The magnets of a small outrunner motor sit inside a rotating ring, which closes their magnetic circuit and holds them against spin. Heights are measured down from the cap's rim.

- The cap above has an 18 mm rim and a spigot 16.46 mm in diameter, 1.2 mm deep and chamfered to 16.3 mm at its tip, that must hold the ring.
- Twelve neodymium magnets, 1 mm thick and 0.195 g each, lie from 1.2 to 9.6 mm down. Their inner faces must stand on a 14.4 mm circle, round a 14 mm stator.
- Fixed leads pass underneath, 11 mm down.
- Speed reaches 42,000 rpm.
- Used outdoors in dry weather, on damp grass at times.
- Rotating mass should be low.
- Yearly need: 8,000.

Only a magnetic material closes the circuit, so the ring is mild steel, turned and bored from tube in one chucking. The magnets set the bore at 16.4 mm, which also gives a 0.06 mm press on the spigot. A length of 9.8 mm covers the magnets and ends 1.2 mm above the leads.

The wall is 0.8 mm, flush with the cap's 18 mm rim. Spin loads it little: at 42,000 rpm each magnet pulls 29 N, which gives about 7 N/mm² of hoop stress, and the ring's own mass adds 11. The press loads it far more: 0.06 mm is 0.37% of the bore, and mild steel yields at 0.11%, so unless the spigot gives by most of that, the ring's top 1.2 mm stretches past yield. The steel is ductile enough to bear this, and at yield it still grips the spigot with about 23 N/mm².

Flux is the limit. Half a magnet, about 1.5 mm wide, feeds 0.8 mm of steel, so the wall runs saturated and some flux leaks. I accept that for the low rotating mass.

The outside is painted against rust. The bore stays bare for the press and the magnets' glue. The magnets alone would leave twelve strips of bare steel, 1 mm wide, between them and a 0.2 mm edge below them, which would rust on damp grass, so the glue is spread over these too. It must lie no thicker than the magnets, whose inner faces clear the stator by only 0.2 mm. A note in the model calls for both.

The model, in build123d:

```python
"""Flux ring. z points up, and the cap's rim, where the ring's top end bears, is at z = 13.9."""

from build123d import *

TUBE_TOP = 12.8
BEARING_FLANGE_T = 0.6
# The bore isn't painted: the magnets' glue also covers the steel between and below them, no thicker than the magnets
BELL_D, BELL_Z, RING_BORE = 18, 4.1, 16.4
COLLAR_T = 0.5
CAP_Z = TUBE_TOP + BEARING_FLANGE_T + COLLAR_T
EDGE = 0.2  # chamfer on both outer edges

with BuildPart() as ring:
    with BuildSketch(Plane.XY.offset(BELL_Z)):
        Circle(BELL_D / 2)
        Circle(RING_BORE / 2, mode=Mode.SUBTRACT)
    extrude(amount=CAP_Z - BELL_Z)
    chamfer(ring.edges().filter_by(GeomType.CIRCLE).group_by(SortBy.RADIUS)[-1], EDGE)

result = ring.part
```
